In a power-off brake, this plate is pushed by six springs against a friction disc and pulled back 0.15 mm by a ring magnet. All positions are from the shaft axis, angles from the normal of a flat obstacle 26.7 mm away. The magnet's inner pole spans diameters 18.6 to 30; its outer pole starts at 48 and has about 1,200 mm². The coil gives 360 ampere-turns. The springs, 4.4 across on a 56 circle, push with 172 N when the plate is lifted. The disc's lining spans diameters 38 to 49 and drags with up to 1.5 N m. Three fixed pillars, 5 across, stand on the 56 circle at 65, 185 and 305 degrees and may take that torque, with little play. A shaft of 18 turns in the middle. The magnet is 66.3 across, and the housing round the plate 71. Yearly need: 10,000.

The plate is a magnetic part first, so it is low-carbon steel, DC01. Its flux squeezes through the ring at the coil's inner edge: π × 30 × 2.9 = 273 mm². At 1.9 T that passes 0.52 mWb, which over the two poles pulls about 340 N, twice the springs. A 2 mm plate would pull only about 160 N and might not lift. The true pull must be measured.

It is fine blanked for clean edges, then ground on both faces, since the whole stroke is 0.15.

The outline is 66.3 across with a flat at 26. Three open notches, 5.1 wide, run on the pillars with 0.1 of play, about 0.2 degree at that radius. Each carries 1.5 / (3 × 0.028) = 18 N, which the 2.9 edge bears easily. The bore of 20 leaves 1 mm round the shaft.

CAD program (CadQuery, mm):

```python
"""Armature."""

import cadquery as cq

BRAKE_D, BRAKE_PCD, BRAKE_BORE_D, BRAKE_FLAT_X = 66.3, 56, 20, 26  # the flat clears the obstacle
BRAKE_PLATE_T = 2.9
PILLAR_D = 5
PILLAR_PLAY = 0.1
PILLAR_ANGLE = 65

beyond_flat = (
    cq.Workplane("XY")
    .box(BRAKE_D, BRAKE_D, BRAKE_PLATE_T, centered=(False, True, False))
    .translate((BRAKE_FLAT_X, 0, 0))
)

armature = (
    cq.Workplane("XY")
    .circle(BRAKE_D / 2)
    .extrude(BRAKE_PLATE_T)
    .cut(beyond_flat)
    .edges("|Z")
    .fillet(3)
    .pushPoints([(0, 0)])
    .circle(BRAKE_BORE_D / 2)
    .cutBlind(BRAKE_PLATE_T)
    .polarArray(BRAKE_PCD / 2 + PILLAR_D, PILLAR_ANGLE, 360, 3)  # notches that take the torque on the pillars
    .slot2D(3 * PILLAR_D + PILLAR_PLAY, PILLAR_D + PILLAR_PLAY)
    .cutBlind(BRAKE_PLATE_T)
)

result = armature
```
